Background: a tabletop football game stands on four short legs, bolted to the inner faces of its two long walls, near the ends.

Needs, measured from the point midway between a leg's two bolts:
- The bolts are M6, level with each other and 45 mm apart. They pass through the wall from outside, and each has a washer 20 mm across and a nut behind the leg.
- The 40 mm bolts first pass 15 mm of wall. Washer and nut take 8.5 mm.
- The pitch board's underside is 22 mm above.
- The tabletop is 75 mm below. A 2 mm pad goes between it and the leg.
- When someone leans on a handle, one leg may carry 150 N.
- The foot should stand further toward the table's end than the bolts do.
- One piece should serve all four corners.
- The leg is in view, in a dry room. 120,000 are needed a year.

I cut the leg from 12 mm MDF on a router and paint it black all round, since its cut edges show. Wall, leg, washer and nut add up to 35.5 mm, so the 40 mm bolt goes right through the nut.

The outline is a parallelogram 84 mm wide, leaning 15°. It reaches 73 mm below the bolts, which leaves room for the pad, and 21 mm above them, 1 mm short of the pitch board. The lean puts the foot 20 mm further out. Because the two 6.5 mm holes lie level and symmetrical, the piece can be turned over to lean the other way, and one shape fits every corner.

A load of 150 N acting 20 mm to the side of the bolts makes 2.9 N m. With its share of the weight, the harder-loaded bolt takes about 140 N, or 2 MPa on the board. The slanted edges stay almost 19 mm from the hole centres, so the washers sit fully on the leg.

The model, in CadQuery:

```python
"""Leg."""

import math
import cadquery as cq

THIN_BOARD = 12
BASE_Z = 54  # underside of the walls
LEG_W = 84
LEG_SLANT = 15
BOLT_UP, BOLT_PITCH = 21, 45
BOLT_HOLE = 6.5
LEG_BOLTS = (-BOLT_PITCH / 2, BOLT_PITCH / 2)
LEG_ABOVE = 21
PAD_T = 2
LEG_BELOW = BASE_Z + BOLT_UP - PAD_T
LEG_LEAN = math.tan(math.radians(LEG_SLANT))

corners = [(-1, -LEG_BELOW), (1, -LEG_BELOW), (1, LEG_ABOVE), (-1, LEG_ABOVE)]
leg = (
    cq.Workplane("XY")
    .polyline([(s * LEG_W / 2 - y * LEG_LEAN, y) for s, y in corners])
    .close()
    .pushPoints([(x, 0) for x in LEG_BOLTS])
    .circle(BOLT_HOLE / 2)
    .extrude(THIN_BOARD / 2, both=True)
)

result = leg
```
